A pool cleaner scrubs with two driven rollers, each a plastic tube 50 mm in diameter and 316 mm long, and this is the replaceable brush round it, 40,000 a year. Along the whole tube runs a dovetail slot, about 6.9 mm wide at the surface and 9.6 mm at its floor, which lies 21 mm from the axis; two foam rings of 76 mm bore sit over the brush from 120 to 145 mm each side of the middle and touch the pool at 45.6 mm radius. The brush should reach almost that far, loosen algae on tile and liner without scratching, stand chlorinated water, and pass 10 N m to the tube if one roller jams.

The brush has to bend, grip and come off again, so it is one soft TPE moulding without glue. Its base is open along its length. A lip on each edge hooks into the dovetail, and the mat is moulded curled, 0.8 % smaller than the tube, so it sits tight.

At 10 N m the pull on a lip is 10 / 0.025 = 400 N. Over a neck of 2.3 × 315 mm that is about 0.55 MPa, which soft TPE can carry.

Twelve rows of long blades alternate with twelve rows of short cross fins: the blades sweep, the cross fins scrub along the roller. Blades reach 44.8 mm radius, just inside the rings. They are 1.9 mm thick at the root and taper, so they strip from the slides. Under each ring the blades stop at 38.5 mm, 0.5 mm more than its bore radius, and so hold it.

The model, in build123d:

```python
"""Brush mat. Stretched round the tube, it hooks into the dovetail by a lip on each edge."""

import math
from build123d import *

DRAFT = 0.7  # degrees
TUBE_D = 50
TUBE_HALF = 158
MAT_STRETCH = 0.008  # the mat is this much shorter than the way round the tube; its lips carry the torque
SLOT_MOUTH = 6.6
SLOT_W = 9.6
SLOT_FLOOR = 21
MAT_GAP = 2
MAT_WALL, FIN_H, FIN_T, FIN_ROWS, FIN_PHASE = 2, 18, 1.7, 12, 0.18
BLADES, BLADE_PITCH, BLADE_GAP, CROSS_FIN_W = 9, 26.6, 1.2, 6
RING_BORE = 76
RING_X = 120
RING_W = 25
RING_STRETCH = 0.5
ADD = Mode.ADD
CUT = Mode.SUBTRACT
YZ = Plane.YZ
XZ = Plane.XZ


def mirrored(half):
    """A closed outline from its right half, listed from the bottom up; a corner is (u, v) or (u, v, radius)."""
    return [*half, *[(-p[0], *p[1:]) for p in reversed(half) if p[0]]]


def rect(u0, u1, v0, v1, r=0):
    return [(u0, v0, r), (u1, v0, r), (u1, v1, r), (u0, v1, r)]


def pad(u, v, w, h, r=0):
    return rect(u - w / 2, u + w / 2, v - h / 2, v + h / 2, r)


def polar(r, degrees):
    return r * math.cos(math.radians(degrees)), r * math.sin(math.radians(degrees))


def turned(points, degrees):
    c, s = polar(1, degrees)
    return [(p[0] * c - p[1] * s, p[0] * s + p[1] * c, *p[2:]) for p in points]


def outline(corners, inset=0):
    """The face within these corners, rounded by their radii and set in by inset."""
    if len(corners) == 1:
        u, v, r = corners[0]
        return Face(Wire.make_circle(r - inset, Plane((u, v, 0))))
    points = [Vector(p[0], p[1]) for p in corners]
    if sum(a.cross(b).Z for a, b in zip(points, points[1:] + points[:1])) < 0:
        return outline(corners[::-1], inset)
    ends, arcs = [], []
    for k, (p, corner) in enumerate(zip(points, corners)):
        before, after = (p - points[k - 1]).normalized(), (points[(k + 1) % len(points)] - p).normalized()
        turn = math.atan2(before.cross(after).Z, before.dot(after))
        inward = Vector(0, 0, 1).cross(before + after).normalized()
        p += inward * (inset / math.cos(turn / 2))
        if len(corner) > 2 and corner[2]:
            r = math.copysign(max(corner[2] - math.copysign(1, turn) * inset, 0.3), turn)
            reach = r * math.tan(turn / 2)
            ends.append((p - before * reach, p + after * reach))
            arcs.append([Edge.make_three_point_arc(ends[-1][0], p + inward * (r / math.cos(turn / 2) - r), ends[-1][1])])
        else:
            ends.append((p, p))
            arcs.append([])
    return Face(Wire([e for k, arc in enumerate(arcs) for e in (Edge.make_line(ends[k - 1][1], ends[k][0]), *arc)]))


def lofted(plane, levels, ruled=True):
    """A solid through levels of (height over the plane, corners, inset)."""
    return Solid.make_loft([(plane.offset(h) * outline(corners, inset)).outer_wire() for h, corners, inset in levels], ruled)


def prism(plane, corners, start, end, inset=0, draft=DRAFT):
    """An outline drawn out from start to end, narrowing by the draft as it goes."""
    if not draft:
        return Solid.extrude(plane.offset(start) * outline(corners, inset), plane.z_dir * (end - start))
    return lofted(plane, [(start, corners, inset), (end, corners, inset + abs(end - start) * math.tan(math.radians(draft)))])


def drafted(plane, outlines, start, end, mode=ADD, inset=0, draft=DRAFT):
    """Feature: walls, ribs, bosses or pockets with draft, widest at start."""
    add([prism(plane, corners, start, end, inset, draft) for corners in outlines], mode=mode)


def straight(plane, outlines, start, end, mode=ADD, inset=0):
    """Feature: the same without draft."""
    drafted(plane, outlines, start, end, mode, inset, 0)


def spun(corners, axis=Axis.Z, mode=ADD):
    """Feature: a turned form from corners of (radius, place along the axis)."""
    plane = XZ if axis == Axis.Z else Plane((0, 0, 0), x_dir=(0, 1, 0), z_dir=(0, 0, -1))
    revolve(plane * outline(corners), axis, mode=mode)


def both_sides(shape):
    return [shape, shape.mirror(YZ)]


def dovetail():
    """The slot of a roller tube, on +u."""
    return turned(mirrored([(SLOT_W / 2, SLOT_FLOOR, 0.5), (SLOT_MOUTH / 2, TUBE_D / 2 + 0.5)]), -90)


def mat_gap():
    """The room between the two edges of a mat."""
    return prism(XZ, rect(-TUBE_HALF - 1, TUBE_HALF + 1, -MAT_GAP / 2, MAT_GAP / 2), -SLOT_FLOOR, -TUBE_D, draft=-2)


base, field = TUBE_D / 2 + MAT_WALL, BLADES * BLADE_PITCH / 2
tip, ring_out = base + FIN_H - 0.2, RING_X + RING_W + 0.5

def blade(x0, x1, height):
    return prism(XZ, rect(x0, x1, -FIN_T / 2 - 0.1, FIN_T / 2 + 0.1), 1 - base, -height, draft=0.5)
ends = both_sides(blade(ring_out, TUBE_HALF - 1, tip))
blades = [blade(x + BLADE_GAP / 2, x + BLADE_PITCH - BLADE_GAP / 2, tip) for x in (k * BLADE_PITCH - field for k in range(BLADES))]
carriers = both_sides(blade(RING_X + 1, RING_X + RING_W - 1, RING_BORE / 2 + RING_STRETCH))  # under the rings
crosses = [prism(XZ, pad((k + 0.5) * BLADE_PITCH / 2 - field, 0, FIN_T + 0.2, CROSS_FIN_W), 1 - base, 1.2 - tip, draft=0.5) for k in range(2 * BLADES)]
end = TUBE_HALF - 0.5
with BuildPart() as mat:
    spun(rect(TUBE_D / 2 * (1 - MAT_STRETCH), base, -end, end), Axis.X)
    straight(YZ, [dovetail()], -end, end, inset=0.03)
    add(mat_gap(), mode=CUT)
    step = 360 / FIN_ROWS
    add([fin.rotate(Axis.X, step * (k + shift)) for k in range(FIN_ROWS) for row, shift in ((blades + carriers + ends, FIN_PHASE), (crosses + ends, FIN_PHASE + 0.5)) for fin in row])

result = mat.part
```
